We need the front piece of a small drone, which holds a headlamp and an infrared emitter looking forward. Datum: mid-plane, floor level, and the body's front face at y 0, with y running back.

Frame and canopy leave an opening 8.1 mm wide at z 9.8 and 8.3 mm at the frame's rim, and above the rim a round top of radius 4.05 about z 18.9. Below z 9.8 the frame's front is cut back by 0.7 mm. The frame's rim is at z 21. Its front wall is 0.8 mm thick, and two ribs stand behind the opening's edges at y 2.5. At the rim its front corners slant from 4.7 mm off the middle at y 0 to 6.6 mm at y 2.4; toward the floor the walls lean in by 2.2°. The piece is lowered in from above before the canopy goes on.

Both lamps are 3 mm round, 4.2 mm long from a 3.8 mm flange, and go in from behind. The headlamp's axis is at z 12.3 with its flange front at y 2.5; the emitter's is at z 18.9 and y 4.3. The lamps must stay put when the 32 g craft flies into a wall. 100,000 a year.

The lamps have to stay put in a knock, so I glue them in. That points to ABS, which takes adhesive well where PP does not. The mould opens along the lamps' axes, so both bores come out without slides.

The body is a plate 8 mm wide and 2.5 mm thick that fills the opening with 0.05 mm of play a side at its foot and 0.17 mm at the frame's rim. On each side a dovetail reaches out to 5.1 mm from the middle. It is trapped between the frame's front corners and the ribs behind, so the piece needs no fastener once the canopy is on.

Both bores are 3.05 mm with a small lead-in at the back. The emitter sits in a sleeve that reaches back to its flange, and its tip ends 0.5 mm behind the rim of the eye, out of the way of knocks. Round the headlamp is a 9.1 mm bezel with a stepped boss.

The model, in FreeCAD:

```python
"""Nose face. The origin is in the middle of the craft, at floor level: the body's front face lies at y -32 here, not at 0."""

import math

import FreeCAD as App
import Part
from FreeCAD import Vector

WALL = 0.8  # polypropylene pieces
PLAY = 0.05  # round a piece that is trapped between two others
RIM_Z = 21
NOSE_Y = -32
ABS_WALL = 0.95
CHIN_Z = 9
FACE_W, FACE_PROUD, FACE_BACK = 8, 0.3, -29.5
EYE_Z, EYE_D, LAMP_Z, BEZEL_D, BEZEL_PROUD = 18.9, 4.2, 12.3, 9.1, 0.7
EYE_SEAT, BEZEL_BACK = -27.7, 0.65
LED_D = 3


def turned(*points):
    """A ring or disc about z from its (r, z) section."""
    section = [Vector(r, 0, z) for r, z in points]
    wire = Part.makePolygon(section + section[:1])
    return Part.Face(wire).revolve(Vector(0, 0, 0), Vector(0, 0, 1), 360)


def slot(low, high, r, z, height):
    """An upright slot between the arc centres at y low and high, extruded from z."""
    wire = Part.Wire([
        Part.Arc(Vector(r, high, z), Vector(0, high + r, z), Vector(-r, high, z)).toShape(),
        Part.LineSegment(Vector(-r, high, z), Vector(-r, low, z)).toShape(),
        Part.Arc(Vector(-r, low, z), Vector(0, low - r, z), Vector(r, low, z)).toShape(),
        Part.LineSegment(Vector(r, low, z), Vector(r, high, z)).toShape(),
    ])
    return Part.Face(wire).extrude(Vector(0, 0, height))


# The face is drawn upright in XY, with z forward, and then placed on the nose
front = App.Placement(Vector(0, NOSE_Y, 0), App.Rotation(Vector(1, 0, 0), 90))
bore, back = (LED_D + PLAY) / 2, NOSE_Y - FACE_BACK

# the plate that fills the opening in frame and canopy
half, top = FACE_W / 2, RIM_Z - PLAY
arc_x = math.sqrt(half**2 - (top - EYE_Z)**2)
outline = Part.makePolygon([
    Vector(-arc_x, top, back),
    Vector(-half, top, back),
    Vector(-half, CHIN_Z + WALL, back),
    Vector(half, CHIN_Z + WALL, back),
    Vector(half, top, back),
    Vector(arc_x, top, back),
])
crown = Part.Arc(Vector(arc_x, top, back), Vector(0, EYE_Z + half, back), Vector(-arc_x, top, back)).toShape()
face = Part.Face(Part.Wire(outline.Edges + [crown])).extrude(Vector(0, 0, -back))

# the bezel's back, under the chin
bezel_back = Part.makeCylinder(BEZEL_D / 2, BEZEL_BACK, Vector(0, LAMP_Z, -BEZEL_BACK))
bezel_back = bezel_back.common(
    Part.makeBox(FACE_W, BEZEL_D + 2, BEZEL_BACK, Vector(-half, LAMP_Z - BEZEL_D / 2 - 1, -BEZEL_BACK))
)
face = face.fuse(bezel_back).removeSplitter()

# the raised oval, with a sunk field round the eye
face = face.fuse(slot(LAMP_Z, EYE_Z, half, 0, FACE_PROUD)).removeSplitter()
face = face.cut(slot(EYE_Z - 3, EYE_Z, half - 1, FACE_PROUD - 0.2, 0.2))

# the lamp's bezel: rim, dish and stepped boss
r = BEZEL_D / 2
lamp = turned(
    (0, 0), (r, 0), (r, BEZEL_PROUD - 0.2), (r - 0.2, BEZEL_PROUD), (r - 0.7, BEZEL_PROUD), (r - 1.1, 0.45),
    (2.9, 0.35), (2.6, BEZEL_PROUD), (2.3, BEZEL_PROUD), (2.15, BEZEL_PROUD + 0.3), (0, BEZEL_PROUD + 0.3),
)
lamp_bore = turned((0, back), (bore + 0.2, back), (bore, back + 0.3), (bore, 2), (0, 2))
face = face.fuse(lamp.translated(Vector(0, LAMP_Z, 0))).removeSplitter()
face = face.cut(lamp_bore.translated(Vector(0, LAMP_Z, 0)))

# the eye: a rim, and a sleeve that sets the emitter back
seat = NOSE_Y - EYE_SEAT
eye = turned(
    (0, seat), (LED_D / 2 + ABS_WALL, seat), (LED_D / 2 + ABS_WALL + 0.05, back),
    (EYE_D / 2 + 0.2, 0), (EYE_D / 2, FACE_PROUD + 0.1), (0, FACE_PROUD + 0.1),
)
eye_bore = turned(
    (0, seat), (bore + 0.2, seat), (bore, seat + 0.3), (bore, -1.2),
    (EYE_D / 2 - 0.4, FACE_PROUD + 0.1), (0, FACE_PROUD + 0.1),
)
face = face.fuse(eye.translated(Vector(0, EYE_Z, 0))).removeSplitter()
face = face.cut(eye_bore.translated(Vector(0, EYE_Z, 0)))

face = face.transformed(front.toMatrix())

# a dovetail behind the frame's corners
inner = (FACE_W - 1) / 2
dovetail = Part.Face(Part.makePolygon([
    Vector(inner, NOSE_Y + 1.1, top),
    Vector(4.1, NOSE_Y + 1.1, top),
    Vector(5.1, FACE_BACK - 0.15, top),
    Vector(5.1, FACE_BACK, top),
    Vector(inner, FACE_BACK, top),
    Vector(inner, NOSE_Y + 1.1, top),
])).extrude(Vector(0, 0, -5.5))
face = face.multiFuse([dovetail, dovetail.mirror(Vector(0, 0, 0), Vector(1, 0, 0))]).removeSplitter()

result = face
Part.show(result)
```
